On a two-fall chain hoist the chain's dead end is held in a fork on the housing. Design the pin that holds it.

- Pull on the pin: 29.5 kN at rated load, 36.8 kN at proof load, without yielding.
- Chain: 10 x 30 mm; the link is 13 mm wide inside, and the pin has to pass through it.
- Fork: ductile iron, 49 mm over its cheeks, with a 12.5 mm slot for the link.
- Holes: 12.2 mm in both cheeks. Round one of them, on the outside, is a recess 21 mm across and 9 mm deep.
- The cheeks' outer sides are as cast, so their distance varies a little.
- It must come out for a chain change, but never by itself. Nothing may stand out on the recessed side.
- 2,000 a year.

The link sets the diameter: 13 mm inside leaves room for 12 mm and no more. Strength has to come from the steel, so I turn the pin from 42CrMo4 and harden it. At proof load it sees 36.8 kN / (2 x 113 mm²) = 163 MPa in shear, and in bending, as the link's round wire presses on the pin's middle, 680 MPa if the cheeks bear at the slot's edges, 1,420 if evenly: to be tested.

One end has a head, 18 mm across and 4 mm thick, which bears on the plain cheek. The other has a groove 11.5 mm in diameter and 1.1 mm wide for a standard circlip, so the pin comes out with pliers.

Between the recess's floor and the far side there are 40 mm. I make the grip 41.5 mm, so that the clip still goes on when the casting is thick. The end stops 3.4 mm inside the recess, where nothing can catch on the clip.

The model, in CadQuery:

```python
"""Anchor pin."""

import cadquery as cq

FORK_W = 49
ANCHOR_RECESS = 9
ANCHOR_FLOAT = 1.5
PIN_D = 12
CLIP_GROOVE = (11.5, 1.1)


def headed_pin(d, grip, groove_d, groove_w, head=3, head_t=4):
    """Under the head at z = 0, with a circlip's groove (DIN 471) beyond the grip."""
    r, end = d / 2, grip + groove_w + 3
    return [
        (0, -head_t),
        (r + head, -head_t),
        (r + head, 0),
        (r, 0),
        (r, grip),
        (groove_d / 2, grip),
        (groove_d / 2, grip + groove_w),
        (r, grip + groove_w),
        (r, end - 1),
        (r - 1, end),
        (0, end),
    ]


ANCHOR_PIN = (PIN_D, FORK_W - ANCHOR_RECESS + ANCHOR_FLOAT, *CLIP_GROOVE)  # the float allows for the fork's cast sides
profile = headed_pin(*ANCHOR_PIN)

result = cq.Workplane("XZ").polyline(profile).close().revolve(360, (0, 0, 0), (0, 1, 0))
```
